A charging cart has a pair of rear doors, and this piece closes the top of their opening, holds their upper pins and catches the lock's upper rod. Measure from the middle of the opening's top edge, in the outer face of the shut doors: x to the right, y inward, z up. The top panel's turned-down flange has its inner face at y = 1 and hangs to z = 0; the panel's underside is at z = 19, and there is 548 mm between the posts. M6 door pins rise at x = ±255.5, y = 10, and screw into weld nuts on 3 mm plates, which are welded on top of this piece. The 13 x 4 mm rod rises 17 mm above z = 0, centred on x = 25.5, with its outer face at y = 19, and can pull outward with 600 N. A 24 x 12 mm rubber buffer needs a backing face at y = 32.8, centred 9 mm below z = 0. M4 earth studs go on that face at x = ±200, level with the buffer. We need 2,000 a year.

One Z-shaped fold does all three jobs. Its upstand lies against the panel's flange for welding and is 17 mm high, so it stops 2 mm short of the panel. The flat web carries the plates, and lets the pins through to their nuts in 6.4 mm holes. The lip drops 16 mm, enough for the 12 mm buffer below the bend, and carries the earth studs.

The material is 1.5 mm DC01 steel. The rod bears on the outer edge of its hole: 600 / (13 x 1.5) = 31 MPa. That edge is at y = 18.8, only 0.2 mm from the rod, so the locked door has little play. The hole is 17 x 6.5, with the spare room sideways and inward, where it does not loosen the door.

With so few holes the blank is laser cut, then folded, welded in and powder coated. At 546 mm long it has 1 mm free at each post.

CAD program (CadQuery, mm):

```python
"""Lintel."""

import cadquery as cq

WIDTH = 575
HEIGHT = 1300
SHEET, RAIL = 1, 1.5  # every bend has an inside radius of one thickness
BAND = 20
POST = 16
HEAD = HEIGHT - BAND
OPENING = WIDTH / 2 - POST
STUD = 4
STRAP_X = 200
HINGE_GAP = 4
MEETING_GAP = 3
LEAF_D = 28
PIN_IN = 12
PIN_Y = 10
PIN_HOLE = 6.4
PIN_X = OPENING - HINGE_GAP - PIN_IN
BUFFER = (24, 12, 6)
SQUEEZE = 1.2
LINTEL_LIP = 16
STOP_Y, STOP_Z = LEAF_D + BUFFER[2] - SQUEEZE, HEAD - 9
LOCK_IN = 36
ROD_X = 12
ROD_W = 13
ROD_T = 4
ROD_DEPTH = 19
LOCK_X = MEETING_GAP / 2 + LOCK_IN
KEEPER = (ROD_W + 4, ROD_T + 2.5)
KEEPER_Y = ROD_DEPTH - 0.2 + KEEPER[1] / 2  # the rod bears on the keeper's outer edge

lip = LINTEL_LIP
bend = 2 * RAIL  # outside radius

# folded section
part = (
    cq.Workplane("YZ")
    .moveTo(SHEET, BAND - 3)
    .lineTo(SHEET, bend)
    .tangentArcPoint((bend, -bend))
    .lineTo(STOP_Y - RAIL, 0)
    .tangentArcPoint((RAIL, -RAIL))
    .lineTo(STOP_Y, -lip)
    .lineTo(STOP_Y + RAIL, -lip)
    .lineTo(STOP_Y + RAIL, RAIL - bend)
    .tangentArcPoint((-bend, bend))
    .lineTo(SHEET + bend, RAIL)
    .tangentArcPoint((-RAIL, RAIL))
    .lineTo(SHEET + RAIL, BAND - 3)
    .close()
    .extrude((2 * OPENING + 3) / 2, both=True)
)

# hinge pin holes and keeper window
part = (
    part.copyWorkplane(cq.Workplane("XY"))
    .pushPoints([(-PIN_X, PIN_Y), (PIN_X, PIN_Y)])
    .circle(PIN_HOLE / 2)
    .cutThruAll()
)
part = (
    part.copyWorkplane(cq.Workplane("XY"))
    .center(LOCK_X - ROD_X, KEEPER_Y)
    .rect(*KEEPER)
    .cutThruAll()
)

# stud holes in the lip
part = (
    part.copyWorkplane(cq.Workplane("XZ"))
    .pushPoints([(-STRAP_X, STOP_Z - HEAD), (STRAP_X, STOP_Z - HEAD)])
    .circle(STUD / 2)
    .cutThruAll()
)

result = part
```
